- Carries an expansion card above the rear connectors of a server board, and the hinged bar that holds the card down.
- Datum: board top (z), sled's middle (x), rear edge (y).
- Card: underside at z 26, rear edge at y 7. Its plug enters a socket at x -23 to 24, y 48.5 to 57.5.
- A connector at x 6 to 40.5, up to y 30, is 19.6 mm high. Others, 11.6 mm high, stand between x -26 and 6, up to y 22; a guide pin's block, as high, stands at x 42.3 to 48.7, up to y 15.5.
- Bar: 9.2 mm wide, on the middle line, on a 2 x 15 mm pin at y 84, z 23.3. Its hook has a ledge at z 19.8 that reaches back to y -3.4 and pulls up with at most 30 N.
- Board holes of 3.2 mm at (45.5, 21), (-27, 29), (32.5, 75), (-4, 74).
- Cover at z 34.6.
- Flame-retardant; 20,000 a year.

A deck has to pass between the tall connector and the card, and go round the card's socket. I make it 1.5 mm thick with its underside at z 20.1, 0.5 mm above the connector, and shape it like a C, open where the socket stands. Two ribs rise from it to the card at y 30 and 77, nearly equal distances from the plug, so the card is carried on both sides when it is pressed in.

Four bosses reach down to the board holes and take thread-forming screws from below. PC-ABS V0 suits those and the many features in one moulding.

Two ears hold the hinge pin in 1.95 mm holes, a press fit. At the rear, the bar's hook passes a window and snaps under a bridge 3 mm wide and 2.8 mm high. With 30 N in the middle of its 10 mm span it sees about 19 MPa. A post beside the window has a sloping face that guides the card's rear edge only roughly: at the height of the seated card's underside it is still 2.7 mm behind the edge, so the plug has to be lined up with its socket by hand.

The tool opens vertically; one side pin forms the hinge holes.

The model, in FreeCAD:

```python
"""Card support. z = 0 lies 5.4 mm below the board's top (TOP); x and y are as in the brief."""

import math

import FreeCAD as App
import Part
from FreeCAD import Vector

DRAFT = 0.7
PIN_HOLE = 1.95
BOARD_Z = 3.4
BOARD_T = 2
TOP = BOARD_Z + BOARD_T
MEZZ_Z = 31.4
DECK_Z, DECK_TOP, SUPPORT_SCREWS, BOSS_FLOOR, LOW_BOSS = 25.5, 27, [(45.5, 21), (-27, 29), (32.5, 75), (-4, 74)], 14, 19
BAR_W = 9.2
BAR_HINGE = (84, 28.7)


def prism(points, way):
    """Closed outline through the points, extruded along way."""
    return Part.Face(Part.makePolygon(points + points[:1])).extrude(way)


def block(place, length, width, span):
    """Drafted block centred on place, narrowing toward the span's end."""
    height = abs(span[1] - span[0])
    inset = height * math.tan(math.radians(DRAFT))
    a, b = length / 2, width / 2
    wedge = Part.makeWedge(-a, 0, -b, -b + inset, -a + inset, a, height, b, b - inset, a - inset)
    # a wedge narrows along its own y
    turn = App.Rotation(Vector(1, 0, 0), 90 if span[1] > span[0] else -90)
    wedge.Placement = App.Placement(Vector(place[0], place[1], span[0]), turn)
    return wedge


def cones(d, places, span, draft):
    """Round pins over the span, narrowing toward its end."""
    height = abs(span[1] - span[0])
    way = Vector(0, 0, 1 if span[1] > span[0] else -1)
    end_radius = d / 2 - height * math.tan(math.radians(draft))
    return [Part.makeCone(d / 2, end_radius, height, Vector(px, py, span[0]), way) for px, py in places]


y, z = BAR_HINGE

# deck
outline = [
    (-9.5, -5.5), (42.5, -5.5), (42.5, 32), (36.5, 32), (36.5, y + 5), (-8, y + 5),
    (-8, 70), (28.5, 70), (28.5, 34), (-31, 34), (-31, 23.5), (-9.5, 23.5),
]
support = prism([Vector(px, py, DECK_Z) for px, py in outline], Vector(0, 0, DECK_TOP - DECK_Z))

# ring groove
ring_center = Vector(22, 13, DECK_TOP - 0.3)
ring = Part.makeCylinder(28 / 2, 0.3, ring_center).cut(Part.makeCylinder(25.6 / 2, 0.3, ring_center))
support = support.cut(ring)

# openings for the bar's two ends
for center_y, length, width in [(0.5, BAR_W + 0.8, 6), (y - 0.25, BAR_W + 0.4, 6.5)]:
    corner = Vector(-length / 2, center_y - width / 2, DECK_Z)
    support = support.cut(Part.makeBox(length, width, DECK_TOP - DECK_Z, corner))

# the bar's hook catches under this bridge
bridge = [(-5.5, DECK_TOP), (-2.5, DECK_TOP), (-3, 28.3), (-5.5, 28.3)]
support = support.fuse(prism([Vector(-9.5, py, pz) for py, pz in bridge], Vector(17, 0, 0)))

# shallow recess
recess = Part.makeBox(5.4, 5.3, 0.3, Vector(22.5 - 5.4 / 2, 3.45 - 5.3 / 2, DECK_TOP - 0.3))
upright = [e for e in recess.Edges if abs(e.Vertexes[0].Z - e.Vertexes[1].Z) > 0.1]
support = support.cut(recess.makeFillet(0.5, upright))

# mezzanine ribs
support = support.fuse([
    block((1, 30), 52, 1.2, (DECK_TOP, MEZZ_Z)),
    block((10.5, 77), 33, 1.2, (DECK_TOP, MEZZ_Z)),
])

# posts with sloping tops
slope = prism([Vector(-8.5, py, pz) for py, pz in [(-1, 39), (6, 39), (6, 29)]], Vector(48, 0, 0))
posts = [block((px, 1.25), 1.8, 9.5, (DECK_TOP, 39)).cut(slope) for px in (-7.5, 38.5)]
support = support.fuse(posts)
support = support.fuse(cones(4.4, [(33.3, y)], (DECK_TOP, 38), 3))

# hinge cheeks
cheek_in, cheek_out = BAR_W / 2 + 0.2, 7.5
cheek_x = (cheek_in + cheek_out) / 2
support = support.fuse([
    block((px, y), cheek_out - cheek_in, 6, (DECK_TOP, z + 2.5)) for px in (-cheek_x, cheek_x)
])

# legs down to the board
support = support.fuse([
    block((41.7, 24), 1.6, 16, (DECK_Z, TOP)),
    block((-15, 24.8), 14, 1.6, (DECK_Z, TOP)),
])
support = support.fuse(cones(6.6, SUPPORT_SCREWS[1:], (DECK_Z, TOP), DRAFT))

# low boss; the leg and the deck's edge are trimmed back above it
boss_y = SUPPORT_SCREWS[0][1]
support = support.fuse(block((45.15, boss_y), 7.3, 6.4, (LOW_BOSS, TOP)))
flare = (DECK_TOP - LOW_BOSS) * math.tan(math.radians(DRAFT))
support = support.cut(
    block((46.1, boss_y), 7.8 + 2 * flare, 7 + 2 * flare, (DECK_TOP, LOW_BOSS))
)

# screw holes
support = support.cut(cones(2.45, SUPPORT_SCREWS, (TOP, BOSS_FLOOR), 0.55))
support = support.cut(cones(3.4, SUPPORT_SCREWS, (DECK_TOP, BOSS_FLOOR), DRAFT))

# hinge pin hole
support = support.cut(Part.makeCylinder(PIN_HOLE / 2, 16, Vector(-8, y, z), Vector(1, 0, 0)))

result = support.removeSplitter()
Part.show(result)
```
